I'm after the ring that holds the flat front window on a small underwater camera, in fresh water at up to 0.49 MPa.

All lengths are from the window's rear face. The acrylic window is 54 mm in diameter and 5 mm thick, and it rests on the housing's rim. An O-ring of 2 mm cord lies outside that rim in a space 1.5 mm deep, and must be kept squeezed at the surface. The housing has an external M58 x 1 thread from 1.5 to 8 mm behind the datum, and a shoulder 66 mm across at 10 mm behind.

Leave at least 40 mm of the window clear. A drive close above the tilting camera limits the ring to 70 mm diameter and 10 mm ahead of the datum. The window must be replaceable. Two a year.

Pressure pushes the window onto the housing's rim with at most 0.49 × 2,290 = 1.1 kN, so the ring never carries the depth load. It only has to press the window down and squeeze the O-ring from 2 to 1.5 mm.

A screwed ring does that evenly and comes off for a new window. It is turned from aluminium tube, with thread and bore in one chucking, then hard-anodised with the thread masked.

The outside is 66 mm, flush with the housing, which leaves a 4 mm wall over the M58 thread. The ring's rear edge stops 0.5 mm short of the shoulder, so it tightens on the window first if the window is over 4.5 mm thick. Cast acrylic sheet sold as 5 mm can be as thin as 4.1 mm. The ring would then land on the shoulder with the O-ring squeezed by only 0.1 mm, so measure each new window and fit none under 4.7 mm. A relief ahead of the thread lets the housing's thread run clear.

The window sits in a 54.8 mm recess, with 0.4 mm of room all round. The front lip is 3 mm thick and opens to 44 mm, so it overlaps the window by 5 mm. Its inner edge is chamfered to keep out of the view, and its outer edge is rounded.

The part in build123d (millimetres):

```python
"""Camera bezel. z points where the camera looks; the window's rear face is at z = CAMERA_FRONT, not at z = 0."""

import math
from build123d import *

CAMERA_D = 66
CAMERA_FRONT = 38
CAMERA_THREAD = 58


def outline(points):
    """A face through (x, y) or (x, y, corner); a positive corner is a radius, a negative one a chamfer."""
    ends = []
    for k, (x, y, *corner) in enumerate(points):
        here = Vector(x, y)
        back, on = ((Vector(*points[i % len(points)][:2]) - here).normalized() for i in (k - 1, k + 1))
        size, half = corner[0] if corner else 0, math.radians(back.get_angle(on)) / 2
        cut = size / math.tan(half) if size > 0 else -size
        crown = here + (back + on).normalized() * (size / math.sin(half) - size) if size > 0 else None
        ends.append((here + back * cut, crown, here + on * cut))
    edges = []
    for (start, crown, end), following in zip(ends, ends[1:] + ends[:1]):
        if (end - start).length > 1e-6:
            edges.append(Edge.make_three_point_arc(start, crown, end) if crown else Edge.make_line(start, end))
        if (following[0] - end).length > 1e-6:
            edges.append(Edge.make_line(end, following[0]))
    face = Face(Wire(edges))
    return face if face.normal_at().Z > 0 else -face


def section(points):
    """Half the section of a round piece, as (radius, z), ready to revolve about z."""
    return Plane.XZ * outline(points)


CAMERA_SHOULDER = CAMERA_FRONT - 10
WINDOW_D = 54
CAMERA_WINDOW_T = 5

female, lip = CAMERA_THREAD / 2, CAMERA_FRONT + CAMERA_WINDOW_T
inside = [(female, CAMERA_SHOULDER + 0.5, -0.3), (female, CAMERA_FRONT - 1), (female + 0.3, CAMERA_FRONT - 1), (female + 0.3, CAMERA_FRONT + 1), (WINDOW_D / 2 + 0.4, CAMERA_FRONT + 1), (WINDOW_D / 2 + 0.4, lip), (22, lip), (22, lip + 3, -1)]
with BuildPart() as part:
    revolve(section([(CAMERA_D / 2, lip + 3, 2), (CAMERA_D / 2, CAMERA_SHOULDER + 0.5, -0.3), *inside]), Axis.Z)

result = part.part
```
